- End stop in a swivel joint: it catches a turning lug, one at each end of the travel.
- Datum: the joint's axis and the lug's underside; angles from the lug's middle position.
- Lug: nylon, 24° wide, radius 24.6 to 30 mm, 8.4 mm high.
- Behind the stop stands a fixed post, its face at 144°. A ledge at datum height runs from 137° to the post.
- Inside runs a fixed wall of 24 mm outer radius; outside, the housing leaves room to radius 32 mm. Above turns the flange that carries the lug: it reaches out to radius 27 mm, its underside 7 mm above the datum.
- Normal travel ends at 110°. The lug must be at rest before 117°.
- Worst case: a falling arm brings 0.3 J. Dry rooms.
- 30 a year.

The lug's leading face is at 122° when normal travel ends, so the block's face stands at 123° and contact comes at 111°. From there to the post is 21°, or 10 mm at mid radius.

The lug has 6° left, which is 2.9 mm. Stopping 0.3 J in about 2.7 mm takes a mean force of 110 N, so the rubber must be hard: NBR of 90 Shore A. I expect peaks of 160 to 230 N, still to be tested. On the 5.4 × 6 mm that the lug meets, 230 N is 7 MPa.

The block is a plain ring sector, so it is cut by laser from 6 mm sheet and needs no mould. Its radii, 24.4 and 30.4 mm, cover the lug's whole width. They leave 0.4 mm to the inner wall and more outside, where the rubber can bulge. The 6 mm sheet leaves 1 mm under the flange, about what the block gains in height when it is squeezed by 2.7 mm. The heel is glued on the ledge and the front hangs free.

CAD program (build123d, mm):

```python
"""Bumper. A rubber block in the lug's track, about the joint's axis; drawn with its middle on x, which in the joint lies at 133.5 degrees each way"""

import math
from build123d import *

BUMPER_RS, BUMPER_ARC, RUBBER_T = (24.4, 30.4), 21, 6


def polar(r, angle, z=0):
    return (r * math.cos(math.radians(angle)), r * math.sin(math.radians(angle)), z)


def ring_sector(radii, middle, arc):
    """A piece of a flat ring, centred on an angle."""
    with BuildSketch() as sector:
        Polygon((0, 0), *[polar(2 * radii[1], middle + side * arc / 2)[:2] for side in (-1, 1)], align=None)
        Circle(radii[1], mode=Mode.INTERSECT)
        Circle(radii[0], mode=Mode.SUBTRACT)
    return sector.sketch


with BuildPart() as bumper:
    extrude(ring_sector(BUMPER_RS, 0, BUMPER_ARC), amount=RUBBER_T)

result = bumper.part
```
